If the main end stop of a small air slide is set too far back, its front plate would hit the housing metal to metal. Two soft buffers in the plate must touch first.

Distances run back from the plate's front face:
- The plate is 11 mm thick. Each buffer has a 5.8 mm through hole, counterbored 7 mm wide and 3 mm deep in front, with a 0.3 mm chamfer at the rear.
- The housing's flat face is at 12.5 mm when the slide is correctly closed. The buffer must not touch it then. The cylinder's open mouth, 23 mm across, cuts into this face and comes within 0.8 mm of one buffer's axis.
- Nothing may stand out of the front face, where tools are bolted on.
- In a fault the cylinder presses with 211 N, shared by two buffers.
- It must go in by hand from behind, without glue or tools, and stay in.
- Grease is present; 0 to 60 °C. Quantity 3,000 a year.

The part has to squeeze through a hole and then hold itself, in a greasy place, so it is one piece of moulded NBR.

A pad 9 mm across and 1 mm thick lies on the plate's back. It ends 0.5 mm short of the housing in normal running and touches first if the stop is set wrong. One of the two pads then bears on only about two thirds of its face, as the rest lies over the cylinder's mouth. It softens a wrong setting; it does not replace the main stop.

The stem fills the 5.8 mm hole. The head is 6.9 mm and must shrink by 1.1 mm, or 16%, to pass. Its front 1.5 mm tapers to 5.6 mm, which starts it in the hole. Once through, it opens in the counterbore and its square shoulder holds it. The head is 2.5 mm long, the last 1 mm of it straight, and ends 0.5 mm below the front face. A head as long as the counterbore is deep, 3 mm, would leave no room for moulding tolerance: a buffer that comes out 0.2 mm long would stand out by as much, under the tool. With the shorter head it still ends 0.3 mm below the face.

The part in CadQuery (millimetres):

```python
"""Buffer. The pad lies on the front plate's back; the head snaps through into the counterbore of the plate's front face, where z = 0."""

import cadquery as cq

YOKE_T = 11
BUFFER_SINK = 3
BUFFER_HEAD_D = 6.9
BUFFER_ROOM = 0.5  # from the front face down to the head, as a moulded buffer can come out 0.2 mm long
BUFFER_HOLE_D, BUFFER_PAD_D, BUFFER_PAD_T = 5.8, 9, 1  # the pads meet the housing only if the main end stop is set back too far


def turned(profile):
    """Revolves (radius, z) corners about z."""
    return cq.Workplane("XZ").polyline(profile).close().revolve(360, (0, 0), (0, 1))


stem, head, pad, top = BUFFER_HOLE_D / 2, BUFFER_HEAD_D / 2, BUFFER_PAD_D / 2, YOKE_T + BUFFER_PAD_T
buffer = (
    turned([(0, BUFFER_ROOM), (stem - 0.1, BUFFER_ROOM), (head, BUFFER_ROOM + BUFFER_SINK / 2), (head, BUFFER_SINK), (stem, BUFFER_SINK), (stem, YOKE_T), (pad, YOKE_T), (pad, top), (0, top)])
    .faces(">Z")
    .edges()
    .fillet(BUFFER_PAD_T / 2)
)

result = buffer
```
